- Lower body of a walking toy; carries drive and electrics. In mm: x forward, y left, z up from the floor.
- Two AAA cells (10.5 × 44.5) along x at y ±5.4, z 15, behind x −33.6; changed from below. The door has three tabs at the rear and a screw at (−28.3, 0); sprung contacts behind, bridge in front.
- Gearbox underside at z 12.1, and 14.6 behind x −21.3, where it covers the door screw's M2 nut; its output gear hangs down to z 10.65 at (−16, −1.7). Screws pass up at (2, ±12.5). It hands over 70 N leg pulls at (20, −8) and (−16, 8).
- Leg openings: 10.4 across, z 18.5, x 20, 8, −4, −16, both sides. Feeler necks, 3.6 square, at (29.1, ±15.4), 40 degrees off straight ahead; behind the wall each has a 4.8 × 6.6 flange, which takes a 70 N pull.
- Motor: 20.1 across, 15.1 high, 25 long, running back from x −32.2 at y 1.4, z 29.5.
- Board 16 × 28, underside z 23.7, centre (−68.5, 0). Switch 8.5 × 3.7 at (−64, 14.2). Microphone cup 7.2 across at (−60, −15.8).
- Upper shells meet it at z 18.5, rising to 24.5 at the tail; rear screws at (−43.5, ±15).
- 100,000 a year.

One moulding has to locate nearly everything, so it is injection moulded in ABS with a 1.5 mm wall.

The cells decide the middle. Their bay opens downward and is 47 × 22 × 10.7 mm. Its roof then serves as the floor for the motor's saddles, a tail stop and the board's posts. A rib hangs between the cells. Three windows in the bay's rear wall take the door's tabs, which costs a slide in the mould. A toy with replaceable cells must carry polarity marks, so + and − are sunk up to 0.3 mm into the bay's roof over each cell: plus to the rear at y 5.4, and to the front at y −5.4. Between them the toolmaker adds "AAA 1.5 V" from a note on the drawing, 3 mm high and 0.3 mm deep, to be read from below; the program leaves this lettering out. Above the marks 0.9 mm of the roof's 1.2 mm is left. Raised marks would foul the cells, which clear the roof by 0.15 mm.

A leg pull reaches the shell through two 3 mm pegs under the gearbox. If one peg takes all 70 N, it sees 70 / 7.1 mm² = 10 MPa in shear. Bending is worse: the peg stands on a 4 mm post, and the pull acts 2.6 mm above the shell's floor, so the post's foot sees 70 × 2.6 / 6.1 mm³ = 30 MPa. ABS yields at about 40 MPa, so it holds, but with little to spare.

Screws enter from below through 4.3 mm wells, so no heads show on top. Each well ends in a 1.2 mm floor that the head clamps. Along the abdomen, a lip 1 mm high and 0.65 mm thick locates the upper shell. Switch and microphone sit in pockets, with openings for the lever and the sound.

CAD program (FreeCAD, mm):

```python
"""Belly shell."""

import math
import FreeCAD as App
import Part
from FreeCAD import Vector

BELLY_WALL = 1.5
DRAFT = 0.6  # ribs, bosses and pockets
SKIN_DRAFT = 1.5
HIP_Z = 18.5  # the plane of hips and cranks, and the seam of the thorax
WAIST_X = -27  # where the two upper shells meet
LIP_HIGH, LIP_THICK = 1, 0.65
BELLY_Z, BACK_Z = 8.5, 47  # the body's lowest and highest
BODY = (
    (-86.5, 0, 24.5, 24.5, 24.5, 2.2, 2.6),
    (-83, 10.3, 30, 16.5, 24.5, 2.2, 2.8),
    (-78, 15.3, 34, 13, 24.5, 2.2, 3),
    (-70, 20, 38.5, 10.8, 24.5, 2.2, 3.3),
    (-60, 23.3, 43.3, 10, 24.5, 2.2, 3.4),
    (-50, 24.3, 46.3, 10, 24, 2.2, 3.4),
    (-40, 22.5, 45.8, 10, 21.8, 2.3, 3.4),
    (-32, 18, 41.8, 9.8, 19.5, 2.4, 3.6),
    (WAIST_X, 14.6, 37.3, 9.3, HIP_Z, 2.5, 4),
    (-23.5, 17.3, 36.9, 8.7, HIP_Z, 2.5, 4.3),
    (-20, 19.5, 36.7, 8.5, HIP_Z, 2.5, 4.5),
    (-14, 20.1, 34, 8.5, HIP_Z, 2.6, 4.5),
    (-6, 20.2, 32, 8.5, HIP_Z, 2.7, 4.5),
    (6, 20.2, 31.2, 8.5, HIP_Z, 2.7, 4.5),
    (20, 20, 30, 8.5, HIP_Z, 2.7, 4.5),
    (24, 19.2, 28.8, 8.8, HIP_Z, 2.7, 4.5),
    (28, 16.5, 27.2, 9.5, HIP_Z, 2.7, 4.3),
    (31.5, 11, 24, 12.3, HIP_Z, 2.5, 3.5),
    (33.5, 0, HIP_Z, HIP_Z, HIP_Z, 2.3, 3),
)
SPINNERET_Y, SPINNERET_D, SPINNERET_X = 7, 4.2, (-90, -83)
HIP_Y, HIP_PITCH, FRONT_HIP_X = 16, 12, 20
HIPS_X = [FRONT_HIP_X - k * HIP_PITCH for k in range(4)]
LEG_OPENING = 10.4
FEELER_AT = (29.1, 15.4, HIP_Z)
FEELER_HEADING = 40
FEELER_NECK = 3.6
FEELER_NECK_LONG = 2.4
FEELER_FLANGE = (4.8, 6.6)
PLAY, END_PLAY = 0.15, 0.2  # in every bearing, socket and slot; at each end of a shaft
IDLERS_X = [x - HIP_PITCH / 2 for x in HIPS_X[:3]]
WHEEL_Y = (0.2, 2.6)
MOTOR_X, MOTOR_Y, MOTOR_Z = -32.2, sum(WHEEL_Y) / 2, 29.5
BOX_WALL = 1
BOX_HIGH = 6.4
TAIL_Z = 14.6
POST_Y = 12.5
BOX_PEGS, BOX_PEG_D = ((HIPS_X[0], -8), (HIPS_X[3], 8)), 3  # in line with the corner hips, to take a pull on a leg into the belly
CLEAR_D = 2.3
COUNTERBORE_D = 4.3
TOWER_D = 6.5
BOSS_D = 4.2
THORAX_SCREWS, THORAX_SEAT = ((IDLERS_X[1], POST_Y), (IDLERS_X[1], -POST_Y)), 10.9
ABDOMEN_SCREWS, ABDOMEN_SEAT = ((-43.5, 15), (-43.5, -15)), 26.3
TOWER_FLOOR = 1.2
CELL_Y = 5.4
CELL_Z = 15
BAY_X, BAY_HALF, BAY_Z, BAY_WALL = (-80.6, -33.6), 11, (9.7, 20.4), 1.2
ROOF_Z = BAY_Z[1] + BAY_WALL
MARK_IN, MARK_LONG, MARK_DEEP = 6, 4, (0.3, 0.25)  # from the bay's ends; depth along and across; sunk, as the cells clear the roof by only 0.15
DOOR_THICK, DOOR_FRONT, DOOR_SCREW = 1.2, -32.7, (-28.3, 0)
DOOR_TAB, DOOR_TAB_PITCH = (1.3, 2.4), 9.5  # reach and width of the three tabs
DOOR_SEAT = 10.2  # the screw's head lies in a well, clear of the floor
EAR_Z = DOOR_SEAT + DOOR_THICK
NUT_Z = EAR_Z + 1.4
NUT_FLATS = 4
LEAF_THICK = 0.2
LEAF_WIDE = 5.6
LEAF_X = BAY_X[0] + 0.15
LEAF_SLOT_Z = (24.6, 26.4)
BRIDGE_THICK = 0.3
BRIDGE_TONGUE = 8
BARB, BARB_BITE = 0.25, 0.15
BRIDGE_X = BAY_X[1] - 0.15
MOTOR_D = 20.1
MOTOR_FLATS = 15.1
MOTOR_LONG = 25
MOTOR_TAIL_BOSS = (10, 2.3)
SADDLES_X, SADDLE_THICK = (-36.5, -50), 1.1
BOARD_AT = (-68.5, 0, 23.7)
BOARD_PEGS = ((-5, 10.2), (-5, -10.2))
LOCATING_PEG = 2
POD_Z, POD_FLOOR = 10.7, 1.2
SWITCH_AT = (-64, 14.2)
SWITCH_SIZE = (8.5, 3.7, 3.5)
SWITCH_LEVER = (2, 1.5, 3)
SWITCH_TRAVEL = 2
MIC_AT, SOUND_HOLE = (-60, -15.8), 1.5
MIC_CUP_D = 7.2
MIC_CUP_HIGH = 3.4


def tan(degrees):
    return math.tan(math.radians(degrees))


def polar(r, degrees):
    return r * math.cos(math.radians(degrees)), r * math.sin(math.radians(degrees))


def lines(points):
    return [Part.makeLine(Vector(a), Vector(b)) for a, b in zip(points, points[1:])]


def polygon(points):
    return Part.Wire(lines([*points, points[0]]))


def loft(wires):
    return Part.makeLoft(wires, True, False, False, 8)


def block(xs, ys, zs, radius=0, draft=DRAFT):
    """A drafted block. It has its full size at the first z and narrows toward the second."""
    def outline(z, inset):
        (x0, x1), (y0, y1) = sorted(xs), sorted(ys)
        if not radius:
            return polygon([(x0 + inset, y0 + inset, z), (x1 - inset, y0 + inset, z), (x1 - inset, y1 - inset, z), (x0 + inset, y1 - inset, z)])
        centres = ((x0 + radius, y0 + radius, 180), (x1 - radius, y0 + radius, 270), (x1 - radius, y1 - radius, 0), (x0 + radius, y1 - radius, 90))
        arcs = [Part.makeCircle(radius - inset, Vector(x, y, z), Vector(0, 0, 1), a, a + 90) for x, y, a in centres]
        edges = []
        for arc, following in zip(arcs, arcs[1:] + arcs[:1]):
            edges += [arc, Part.makeLine(arc.Vertexes[-1].Point, following.Vertexes[0].Point)]
        return Part.Wire(edges)
    return Part.makeLoft([outline(zs[0], 0), outline(zs[1], abs(zs[1] - zs[0]) * tan(draft))], True, True)


def about(middle, half):
    return middle - half, middle + half


def post(at, d, zs, draft=DRAFT):
    """A drafted round post or hole, of diameter d at the first z."""
    high = abs(zs[1] - zs[0])
    base, way = Vector(at[0], at[1], zs[0]), Vector(0, 0, zs[1] - zs[0])
    return Part.makeCone(d / 2, d / 2 - high * tan(draft), high, base, way) if draft else Part.makeCylinder(d / 2, high, base, way)


def rod(a, b, d):
    """A level cylinder from a to b."""
    a, b = (Vector(p) for p in sorted((a, b)))
    return Part.makeCylinder(d / 2, (b - a).Length, a, b - a)


def prism(points, way):
    return Part.Face(polygon(points)).extrude(Vector(way))


def bisect(values, x):
    """How many of the rising values lie at or below x."""
    return sum(v <= x for v in values)


def through(points):
    """A smooth function through (x, value) points that never overshoots them."""
    xs, vs = zip(*points)
    rates = [(vs[k + 1] - vs[k]) / (xs[k + 1] - xs[k]) for k in range(len(xs) - 1)]
    slopes = [rates[0], *(2 * p * q / (p + q) if p * q > 0 else 0 for p, q in zip(rates, rates[1:])), rates[-1]]

    def value(x):
        k = min(max(bisect(xs, x) - 1, 0), len(rates) - 1)
        h = xs[k + 1] - xs[k]
        t = min(max((x - xs[k]) / h, 0), 1)
        return (1 + 2 * t) * (1 - t) ** 2 * vs[k] + t * (1 - t) ** 2 * h * slopes[k] + t * t * (3 - 2 * t) * vs[k + 1] + t * t * (t - 1) * h * slopes[k + 1]
    return value


def evenly(points, count):
    """count + 1 points at even steps along a polyline of tuples."""
    run = [0]
    for a, b in zip(points, points[1:]):
        run.append(run[-1] + math.dist(a, b))
    out = []
    for k in range(count + 1):
        s = run[-1] * k / count
        i = min(bisect(run, s) - 1, len(points) - 2)
        t = (s - run[i]) / (run[i + 1] - run[i])
        out.append(tuple(a + (b - a) * t for a, b in zip(points[i], points[i + 1])))
    return out


def curves(rows):
    columns = [(r[0], r[1] ** 2, (r[2] - r[4]) ** 2, (r[4] - r[3]) ** 2, *r[4:]) for r in rows]
    return [through([(c[0], c[k]) for c in columns]) for k in range(1, 7)]


def sizes(rows, x, side=1, wall=0):
    """Half width, height from the seam, seam and fullness of a form at x, or of the room a wall inside it."""
    half, above, below, seam, upper, lower = curves(rows)
    high = above if side > 0 else below
    ball = [polar(wall, a) for a in range(0, 181, 6)] if wall else [(0, 0)]
    return (min(math.sqrt(max(half(x + d), 0)) - r for d, r in ball),
            min(math.sqrt(max(high(x + d), 0)) + side * (seam(x + d) - seam(x)) - r for d, r in ball),
            seam(x), (upper if side > 0 else lower)(x))


def stations(rows, side, wall, xs, step):
    """Places along a form, at even steps of its outline."""
    fine = [(x, *sizes(rows, x, side, wall)[:2]) for x in (xs[0] + (xs[1] - xs[0]) * (1 - math.cos(math.pi * k / 600)) / 2 for k in range(601))]
    fine = [p for p in fine if min(p[1:]) > 0.8]
    return [p[0] for p in evenly(fine, round(sum(map(math.dist, fine, fine[1:])) / step))]


def spline(points, ways):
    """A cubic through points at parameters 0, 1, 2..., with the given derivatives at its two ends."""
    n = len(points) - 1
    rows = [(points[0] + ways[0] * (1 / 3), 0)]
    for i in range(1, n):
        before = 1 / 4 if i == 1 else 1 / 6
        after = 1 / 4 if i == n - 1 else 1 / 6
        u, w = rows[-1]
        pivot = 1 - before - after - before * w
        rows.append(((points[i] - u * before) * (1 / pivot), after / pivot))
    poles = [points[-1], points[-1] - ways[1] * (1 / 3)]
    for u, w in reversed(rows):
        poles.append(u - poles[-1] * w)
    poles.append(points[0])
    curve = Part.BSplineCurve()
    curve.buildFromPolesMultsKnots(poles[::-1], [4] + [1] * (n - 1) + [4], [float(k) for k in range(n + 1)], False, 3)
    return curve.toShape()


def section(x, half, high, seam, fullness, count):
    """Half a superellipse that leans in from the seam by the draft."""
    lean = tan(SKIN_DRAFT) * abs(high)
    turns = [polar(1, k * 0.9) for k in range(1, 200)]
    arch = [(math.copysign(abs(c) ** (2 / fullness), c) * (half - lean * s ** (2 / fullness)), high * s ** (2 / fullness)) for c, s in turns]
    arch = evenly([(half, 0), *arch, (-half, 0)], count)
    points = [Vector(x, y, seam + z) for y, z in arch]
    ways = [Vector(0, -lean, way * high).normalize() * math.dist(arch[0], arch[1]) for way in (1, -1)]
    return Part.Wire([spline(points, ways), Part.makeLine(points[-1], points[0])])


def skin(rows, side, wall=0, reach=0, count=16, step=2.5):
    """The upper (1) or lower (-1) half of a form, or of the room inside its wall. It may reach past the seam."""
    wires = []
    for x in stations(rows, side, wall, (rows[0][0], rows[-1][0]), step):
        half, high, seam, fullness = sizes(rows, x, side, wall)
        wires.append(section(x, half, side * (high + reach), seam - side * reach, fullness, count))
    return loft(wires)


def seam_plate(inset, zs, xs, draft=SKIN_DRAFT):
    """The body's outline, inset, between two heights that are measured from the seam."""
    wires = []
    for x in stations(BODY, 1, inset, xs, 2):
        half, _, seam, _ = sizes(BODY, x, 1, inset)
        narrow = half - abs(zs[1] - zs[0]) * tan(draft)
        wires.append(polygon([(x, half, seam + zs[0]), (x, narrow, seam + zs[1]), (x, -narrow, seam + zs[1]), (x, -half, seam + zs[0])]))
    return loft(wires)


def past_seam(reach=60):
    """All that lies above the seam, which is level under the thorax and rises along the abdomen."""
    rise = [Vector(x, -reach, sizes(BODY, x)[2]) for x in range(-60, WAIST_X + 1, 3)]
    far = HIP_Z + reach
    rest = [rise[-1], (2 * reach, -reach, rise[-1].z), (2 * reach, -reach, far), (-2 * reach, -reach, far), (-2 * reach, -reach, rise[0].z), rise[0]]
    curve = Part.BSplineCurve()
    curve.interpolate(Points=rise, InitialTangent=Vector(1, 0, 0), FinalTangent=Vector(1, 0, 0))
    return Part.Face(Part.Wire([curve.toShape(), *lines(rest)])).extrude(Vector(0, 2 * reach, 0))


def spinnerets():
    """Two stubs on the seam at the tail; each shell has its half."""
    (tip, root), r = SPINNERET_X, SPINNERET_D / 2
    arc = Part.Arc(Vector(tip, 0, 0), Vector(tip + 0.35, 0, 0.8), Vector(tip + 1.1, 0, 1.2)).toShape()
    turn = [arc, *lines([(tip + 1.1, 0, 1.2), (root, 0, r), (root, 0, 0), (tip, 0, 0)])]
    stub = Part.Face(Part.Wire(turn)).revolve(Vector(0, 0, 0), Vector(1, 0, 0), 360)
    return [stub.translated(Vector(0, y, BODY[0][4] + 0.1)) for y in (SPINNERET_Y, -SPINNERET_Y)]


def feeler_place(side):
    x, y, z = FEELER_AT
    return App.Placement(Vector(x, side * y, z), App.Rotation(Vector(0, 0, 1), side * FEELER_HEADING - 90)).toMatrix()


def seam_openings():
    """Eight leg openings and two feeler notches, half in the belly and half in the thorax shell."""
    legs = [rod((x, s * (HIP_Y - 1), HIP_Z), (x, s * (HIP_Y + 6), HIP_Z), LEG_OPENING) for x in HIPS_X for s in (1, -1)]
    notch = block(about(0, FEELER_NECK / 2 + 0.05), (-FEELER_NECK_LONG - 0.5, 1), about(0, FEELER_NECK / 2), draft=0)
    return legs + [notch.transformed(feeler_place(s)) for s in (1, -1)]


def flange_seats():
    """Flat pads behind the wall, below the seam, that the feelers' flanges pull against."""
    seat = block(about(0, FEELER_FLANGE[0] - FEELER_NECK / 2 + 0.6), (0.15 - FEELER_NECK_LONG, 1), (0, -10), draft=-DRAFT)
    return [seat.transformed(feeler_place(s)) for s in (1, -1)]


def motor_room():
    """The can of the motor, with play, along X."""
    can = rod((MOTOR_X, MOTOR_Y, MOTOR_Z), (MOTOR_X - MOTOR_LONG, MOTOR_Y, MOTOR_Z), MOTOR_D + 0.06)
    return can.common(block((MOTOR_X + 1, MOTOR_X - MOTOR_LONG - 1), about(0, MOTOR_D), about(MOTOR_Z, MOTOR_FLATS / 2), draft=0))


def within(solids, form):
    return [s for solid in solids for s in solid.common(form).Solids]


def board_point(x, y):
    return BOARD_AT[0] + x, BOARD_AT[1] + y


LIP_XS = (BODY[0][0], WAIST_X - 3)
BAY_OUTSIDE = (BAY_X[0] - BAY_WALL, BAY_X[1] + BAY_WALL), about(0, BAY_HALF + BAY_WALL)


def hexagon(at, flats, zs):
    return prism([(at[0] + x, at[1] + y, zs[0]) for x, y in (polar(flats / math.sqrt(3), 60 * k) for k in range(6))], (0, 0, zs[1] - zs[0]))


def switch_block(grow, zs, draft=DRAFT):
    return block(about(SWITCH_AT[0], SWITCH_SIZE[0] / 2 + grow), about(SWITCH_AT[1], SWITCH_SIZE[1] / 2 + grow), zs, draft=draft)


def door_tabs(play=0, beyond=0):
    """The door's three tabs, or the windows for them in the bay's rear wall."""
    xs, zs = (BAY_X[0] - DOOR_TAB[0] - beyond, BAY_X[0] + DOOR_TAB[0]), (BAY_Z[0] - play / 3, BAY_Z[0] + DOOR_THICK + 2 * play)
    return [block(xs, about(k * DOOR_TAB_PITCH, DOOR_TAB[1] / 2 + play), zs, draft=0) for k in (-1, 0, 1)]


def door_room(grow, zs):
    """Round the door's front end and its ear."""
    r = TOWER_D / 2 + grow
    return [block((BAY_X[1] - 1, DOOR_FRONT + grow), about(0, BAY_HALF - PLAY + grow), zs, draft=0.5), block((BAY_X[1] - r, DOOR_SCREW[0] + r), about(0, r), zs, r - 0.1)]


def leaf_pockets():
    return [block((LEAF_X, LEAF_X + 1.3), about(s * CELL_Y, LEAF_WIDE / 2 + 0.35), (LEAF_SLOT_Z[0] + 0.3, BAY_Z[1]), draft=-0.5) for s in (1, -1)]


def polarity_marks():
    """+ and - over the ends of each cell, as round grooves in the bay's roof. The toolmaker adds "AAA 1.5 V" between them."""
    rear, front, half, z = BAY_X[0] + MARK_IN, BAY_X[1] - MARK_IN, MARK_LONG / 2, BAY_Z[1]
    along = [rod((x - half, y, z), (x + half, y, z), 2 * MARK_DEEP[0]) for x in (rear, front) for y in (CELL_Y, -CELL_Y)]
    across = [rod((x, y - half, z), (x, y + half, z), 2 * MARK_DEEP[1]) for x, y in ((rear, CELL_Y), (front, -CELL_Y))]
    return along + across


floor, box_z = POD_Z + POD_FLOOR, HIP_Z - BOX_HIGH
# half the wall, and the room over the seam that the bay's roof and the screw towers rise into
headroom = (((-82.2, -40), 18.4, 4), ((-55, -30), 14, -0.5), ((-47, -40), 18.5, 1))
inside = skin(BODY, -1, BELLY_WALL / 2, 0.5).fuse([block(xs, about(0, half), (HIP_Z + z, BACK_Z), draft=0) for xs, half, z in headroom])

shell = skin(BODY, -1, 0, 0.4, count=20, step=2)
shell = shell.fuse(spinnerets())
shell = shell.cut(past_seam())
shell = shell.fuse(seam_plate(BELLY_WALL - LIP_THICK, (-0.5, LIP_HIGH), LIP_XS))
# outside: the cell bay, whose rim stands level with the door all round, and pads for switch and microphone
shell = shell.fuse(block(*BAY_OUTSIDE, (BAY_Z[1] + 0.1, BELLY_Z), 1.5))
shell = shell.fuse(door_room(PLAY + BAY_WALL, (EAR_Z + BAY_WALL, BELLY_Z)))
shell = shell.fuse(switch_block(1.2, (HIP_Z - 1, POD_Z)))
shell = shell.fuse(post(MIC_AT, MIC_CUP_D + 2.2, (HIP_Z - 1, POD_Z)))
shell = shell.cut(skin(BODY, -1, BELLY_WALL, LIP_HIGH + 0.5, count=20, step=2))
# inside: the bay's walls and roof, pockets, screw towers and pads under the gearbox
shell = shell.fuse(within([block(*BAY_OUTSIDE, (BAY_Z[0], ROOF_Z), 1.5),
                           *door_room(PLAY + BAY_WALL, (BAY_Z[0], EAR_Z + BAY_WALL)),
                           post(DOOR_SCREW, TOWER_D + 0.3, (EAR_Z, TAIL_Z)),
                           switch_block(1.2, (POD_Z, floor + SWITCH_SIZE[2])),
                           post(MIC_AT, MIC_CUP_D + 2.2, (POD_Z, floor + MIC_CUP_HIGH)),
                           *(post(at, TOWER_D + 0.3, (BELLY_Z + 1, ABDOMEN_SEAT + TOWER_FLOOR)) for at in ABDOMEN_SCREWS),
                           *(post(at, TOWER_D, (BELLY_Z, box_z)) for at in THORAX_SCREWS),
                           *(post(at, BOX_PEG_D + 1, (BELLY_Z, box_z)) for at in BOX_PEGS),
                           *flange_seats()], inside))
shell = shell.fuse([post(at, BOX_PEG_D, (box_z, box_z + BOX_WALL + 0.5)) for at in BOX_PEGS])
# on the roof: motor saddles, a tail stop that clears the end cap's boss, board posts, and the seat of the leaf contacts
shell = shell.fuse([block(about(x, SADDLE_THICK / 2), about(MOTOR_Y, BAY_HALF - 0.4), (ROOF_Z, MOTOR_Z - 3)).cut(motor_room()) for x in SADDLES_X])
tail = MOTOR_X - MOTOR_LONG - END_PLAY
cradle = rod((tail + 1, MOTOR_Y, MOTOR_Z), (tail - 2, MOTOR_Y, MOTOR_Z), MOTOR_TAIL_BOSS[0] + 2 * END_PLAY)
shell = shell.fuse(block((tail - 1.2, tail), about(MOTOR_Y, 6), (ROOF_Z, MOTOR_Z - 3)).cut(cradle))
shell = shell.fuse([post(board_point(*at), BOSS_D - 0.2, (ROOF_Z, BOARD_AT[2])) for at in BOARD_PEGS])
shell = shell.fuse([post(board_point(*at), LOCATING_PEG, (BOARD_AT[2], BOARD_AT[2] + 2.5)) for at in BOARD_PEGS])
shell = shell.fuse([block((BAY_X[0] - 1, BAY_X[0] + 2.5), about(s * CELL_Y, LEAF_WIDE / 2 + 1.2), (ROOF_Z, LEAF_SLOT_Z[1])) for s in (1, -1)])
# the bay for two IEC R03 cells, with a rib between them
shell = shell.cut(block(BAY_X, about(0, BAY_HALF), (BELLY_Z, BAY_Z[1]), draft=0.5))
shell = shell.fuse(prism([(BAY_X[0] + 6, y, z) for y, z in ((-0.9, BAY_Z[1]), (0.9, BAY_Z[1]), (0.5, CELL_Z + 2.6), (-0.5, CELL_Z + 2.6))], (BAY_X[1] - BAY_X[0] - 12, 0, 0)))

# a leaf's root lies without play between the back of a lower pocket and the front of an upper one
shell = shell.cut([*leaf_pockets(), *polarity_marks()])
shell = shell.cut([block((LEAF_X - 1.3, LEAF_X + LEAF_THICK), about(s * CELL_Y, LEAF_WIDE / 2 + BARB - BARB_BITE), LEAF_SLOT_Z, draft=0) for s in (1, -1)])
shell = shell.cut(block((BRIDGE_X - BRIDGE_THICK - 0.1, BRIDGE_X + 0.02), about(0, BRIDGE_TONGUE / 2 + BARB - BARB_BITE), (BAY_Z[1] - 1, ROOF_Z + 1), draft=0))
shell = shell.cut([*door_tabs(PLAY, 1), *door_room(PLAY, (BELLY_Z, EAR_Z))])
shell = shell.cut([hexagon(DOOR_SCREW, NUT_FLATS + 0.1, (NUT_Z, TAIL_Z)), post(DOOR_SCREW, CLEAR_D, (EAR_Z, NUT_Z), 0)])
shell = shell.cut(switch_block(0.08, (floor, HIP_Z), -DRAFT))
shell = shell.cut(block(about(SWITCH_AT[0], (SWITCH_LEVER[0] + SWITCH_TRAVEL + 1) / 2), about(SWITCH_AT[1], (SWITCH_LEVER[1] + 1) / 2), (POD_Z - 1, floor)))
shell = shell.cut([post(MIC_AT, MIC_CUP_D - 0.2, (floor, HIP_Z), -DRAFT), post(MIC_AT, SOUND_HOLE, (POD_Z - 1, floor), 0)])
for places, seat in ((THORAX_SCREWS, THORAX_SEAT), (ABDOMEN_SCREWS, ABDOMEN_SEAT)):
    shell = shell.cut([post(at, COUNTERBORE_D, (seat, BELLY_Z - 1), -DRAFT) for at in places])
    shell = shell.cut([post(at, CLEAR_D, (seat, seat + TOWER_FLOOR), 0) for at in places])
shell = shell.cut(seam_openings())

result = shell.removeSplitter()
Part.show(result)
```
